- Closes one side of a clear ball, 2,000 across, in which two people ride. One of the two caps is the door.
- Datum: the ball's centre; y runs out along the rolling axis.
- It must continue the sphere and seat in a ring-shaped rebate of radius 837, whose floor is at y = 540.
- Four latches sit inside the rim at 90 degrees, 290 g each. Each needs four M5 screws, 26 and 56 from the seam and 20 either side of its middle. The lever ends 150 from the seam.
- An attendant works every latch from outside by hand, then lifts the cap off. With latches it must weigh under 25 kg.
- At least 0.05 m² must stay open for air.
- The ball never rolls on this part.
- 2 a year; simple formers only.

Riders must see out and the attendant must lift the cap, so it is clear cast acrylic, and thin. At 5 mm it weighs about 16.5 kg, or 20 with latches and guards; 8 mm would come to 29. It carries no floor load, so nothing asks for more.

The sheet is hot-formed over a plain dome, and the openings are routed afterwards. The dome has 1.3 times the area of the flat disc within its rim, so a wall of 5 needs sheet of about 6.5; a 5 mm sheet would thin to 3.8 on average. Both caps come off one former. The rim is trimmed to radius 836.7 and stops at y = 540.3, which leaves 0.3 of play in the rebate both ways.

Each latch has its own hand hole, 150 across, centred 620 from the axis on the latch's own line. Its edge is about 63 from the lever's end, an easy reach. The four holes, with three 50 mm vents near the pole, come to 0.077 m². The latch screws pass through 5.5 holes.

The cap turns round the riders: at 10 km/h a hand hole moves at 1.7 m/s and passes within 30 of the edge of the deck they ride on, so an arm put through an open one would be caught. All seven openings therefore take guards of 1 mm wire mesh with 6 mm gaps, and nobody rides without them. The guards lie outside, clear of the deck. The mesh leaves 73% of the 0.077 m² open, or 0.056 m², which is still enough air.

Each guard sits on two M5 screws, in 5.5 holes either side of its opening and 20 from its edge. Their heads are inside, 4 high with their washers. Outside, a thin nut on a nylon washer clamps each screw to the wall and keeps the guard 4 off it, less than the mesh's own gaps. Lock nuts hold a vent's guard at both screws. A hand hole's guard turns on one screw and has an open slot at the other, under a locking wing nut: the attendant slackens that by hand and swings the guard half a turn aside over the dome. Riders can't reach the wing nut.

The guards are asked of their own designer: stainless mesh, spot-welded to a 2 mm stainless rim that is 30 wide round the opening and bent to the dome. On the dome's slope a hand hole measures 150 by 192, so its guard is 210 by 252; a vent's is 110 across. All seven weigh about 1.9 kg with their screws.

The model, in CadQuery:

```python
"""Side cap. The origin is the ball's centre. The finished cap faces +z, which is the brief's y;
radial() and latch_frame() keep the rolling axis along y, and CAP_SCREWS turns their places to suit."""

import math
import cadquery as cq


def polar(r, angle):
    return r * math.cos(math.radians(angle)), r * math.sin(math.radians(angle))


BOTH = (-1, 1)
SHELL_R, SEAM_Y = 1000, 545
BAND_T, CAP_T = 6, 5  # walls
BAND_IN = SHELL_R - BAND_T
REBATE_R, REBATE_Y, RIM_PLAY = 837, 540, 0.3  # each cap's rim lies in a rebate of the band's edge
ZONE = 3  # degrees of latitude in each face of the shell
LATCHES = 4
LATCH_R = 992
LATCH_LAT = math.degrees(math.asin(SEAM_Y / LATCH_R))
LATCH_SCREWS = [(x, s * 20) for x in (26, 56) for s in BOTH]
HAND_HOLE_D, HAND_HOLE_R, HAND_HOLE_AT = 150, 620, 45
VENTS, VENT_D, VENT_R, VENT_AT = 3, 50, 195, 33
GUARD_EDGE = 20  # from an opening's edge to the screws of its mesh guard
CLEAR = {3: 3.4, 4: 4.5, 5: 5.5, 6: 6.6, 8: 9}


def radial(azimuth, latitude):
    r, y = polar(1, latitude)
    x, z = polar(r, azimuth)
    return cq.Vector(x, y, z)


def wall_section(outside, wall, latitude):
    inside = outside - wall
    section = cq.Workplane("XY").moveTo(*polar(outside, -latitude))
    for a in range(-latitude, latitude, ZONE):
        section = section.threePointArc(polar(outside, a + ZONE / 2), polar(outside, a + ZONE))
    section = section.lineTo(*polar(inside, latitude))
    for a in range(latitude, -latitude, -ZONE):
        section = section.threePointArc(polar(inside, a - ZONE / 2), polar(inside, a - ZONE))
    return section.close()


def latch_frame(azimuth, side):
    """From the ball's centre to a latch on the seam: x toward the pole, z inward."""
    out = radial(azimuth, side * LATCH_LAT)
    return cq.Plane(origin=out * LATCH_R, xDir=radial(azimuth, side * (LATCH_LAT + 90)), normal=out * -1)


def latch_ways(azimuth, side, screws):
    return [latch_frame(azimuth, side).toWorldCoords(at).normalized() for at in screws]


def spots(ways, d, depth):
    return cq.Compound.makeCompound([cq.Solid.makeCylinder(d / 2, depth, way * (BAND_IN - 5), way) for way in ways])


def guard_ways(d, at):
    """To the two screws of an opening's guard, at its sides, where they leave the hand's way to the latch clear."""
    out = cq.Vector(at[0], at[1], math.sqrt(SHELL_R ** 2 - at[0] ** 2 - at[1] ** 2))
    aside = cq.Vector(-at[1], at[0], 0).normalized()
    return [(out + aside * (s * (d / 2 + GUARD_EDGE))).normalized() for s in BOTH]


CAP_SCREWS = [cq.Vector(w.x, w.z, -w.y) for k in range(LATCHES) for w in latch_ways(HAND_HOLE_AT + k * 360 / LATCHES, -1, LATCH_SCREWS)]
HAND_HOLES = [polar(HAND_HOLE_R, HAND_HOLE_AT + k * 360 / LATCHES) for k in range(LATCHES)]
VENT_HOLES = [polar(VENT_R, VENT_AT + k * 360 / VENTS) for k in range(VENTS)]
CAP_OPENINGS = [(HAND_HOLE_D, at) for at in HAND_HOLES] + [(VENT_D, at) for at in VENT_HOLES]
GUARD_SCREWS = [way for opening in CAP_OPENINGS for way in guard_ways(*opening)]

outline = (
    cq.Workplane("XY", origin=(0, 0, REBATE_Y + RIM_PLAY))
    .circle(REBATE_R - RIM_PLAY)
    .pushPoints(HAND_HOLES)
    .circle(HAND_HOLE_D / 2)
    .pushPoints(VENT_HOLES)
    .circle(VENT_D / 2)
    .extrude(SHELL_R)
)

cap = (
    wall_section(SHELL_R, CAP_T, 60)
    .revolve(180, (0, 0, 0), (0, -1, 0), clean=False)
    .intersect(outline, clean=False)
    .cut(spots(CAP_SCREWS + GUARD_SCREWS, CLEAR[5], 2 * BAND_T), clean=False)
)

result = cap
```
